Under each wing of the drone are two equipment bays, one with a servo and one with a radio. I want a single cover for all four, so 240 a year.

The datum is the centre of the cover's recess: x aft, y along the span. The recess is 52.4 by 70.4 at its floor and 1.4 deep; its end toward the wing tip slopes out at 45°. The bay's mouth spans x ±23 and y -29 to 28. Screws of 2.2 mm, with heads 4.2 wide and 1.8 high, enter the wing at y ±31.5.

In the servo bays an arm, 2 thick and up to 7 wide, passes through the cover and swings along x, 28° forward and 22° aft. Its axis is at x -8, 11 above the cover. It stands at y 7.5 in one wing and at y -7.5 in the other. The radio gives off up to 2 W and needs some air. The outside lies in the airstream and should stay flush.

One cover for both hands has to be symmetrical about y 0. I give it two slots, at y ±7.5. In a servo bay one of them passes the arm; in a radio bay both let the heat out.

At the cover the arm swings by 11 x tan 28° = 5.8 mm forward and 4.4 mm aft. With its own width it sweeps about 17 mm, so the slots are 22 mm long. They are 4.5 mm wide, which leaves 1.25 mm on each side of the arm.

The plate is 52 x 70 x 1.4 mm, fills the recess flush and has 0.2 mm of room all round at the floor. At the sloping end the gap widens to 1.6 mm at the outside. Its 2.5 mm screw holes lie in the margin beyond the bay's mouth. In plain holes the screws' heads would stand 1.8 mm out into the airstream, so the holes have 90° countersinks, 4.4 mm wide at the outside and 0.95 mm deep; that leaves 0.45 mm of the plate below the cone. I ask the wing's designer for countersunk tapping screws to suit, 2.2 mm and 6.5 mm long over the head, in place of those with the high heads. Their heads are at most 3.8 mm wide and, with the straight rim above the cone, 1.1 mm high. From the outside to where the cone would narrow to 2.2 mm is (4.4 - 2.2) / 2 = 1.1 mm too, so the heads end flush.

It carries only light air loads, so PLA does. A flat plate prints quickly without support, and at this number a cutting tool would not pay.

The model, in CadQuery:

```python
"""Bay cover. One of the two slots passes the servo's arm, or both let the radio's heat out."""

import cadquery as cq

TAPPING_CLEAR = 2.5
COUNTERSINK_D = 4.4  # at the outside, for countersunk 2.2 mm screws
AILERON_Z = 6
BAY_X = 84
BAY_COVER, BAY_COVER_Y, BAY_SCREW_Y = (52, 70, 1.4), -3, 31.5
AILERON_SERVO = (76, 50, AILERON_Z)  # output axis at the top of the case
ARM_T = 2
ARM_RISE = 3.5
EYE_RISE = ARM_RISE + ARM_T / 2

slot_x, slot_y = AILERON_SERVO[0] - BAY_X, EYE_RISE - BAY_COVER_Y

cover = (
    cq.Workplane("XY")
    .rect(*BAY_COVER[:2])
    .extrude(-BAY_COVER[2])
    .edges("|Z")
    .fillet(1)
    .faces("<Z")
    .workplane()
    .pushPoints([(0, -BAY_SCREW_Y), (0, BAY_SCREW_Y)])
    .cskHole(TAPPING_CLEAR, COUNTERSINK_D, 90)  # 90 degree countersinks in the outer face
    .pushPoints([(slot_x, -slot_y), (slot_x, slot_y)])
    .slot2D(22, 4.5)
    .cutThruAll()
)

result = cover
```
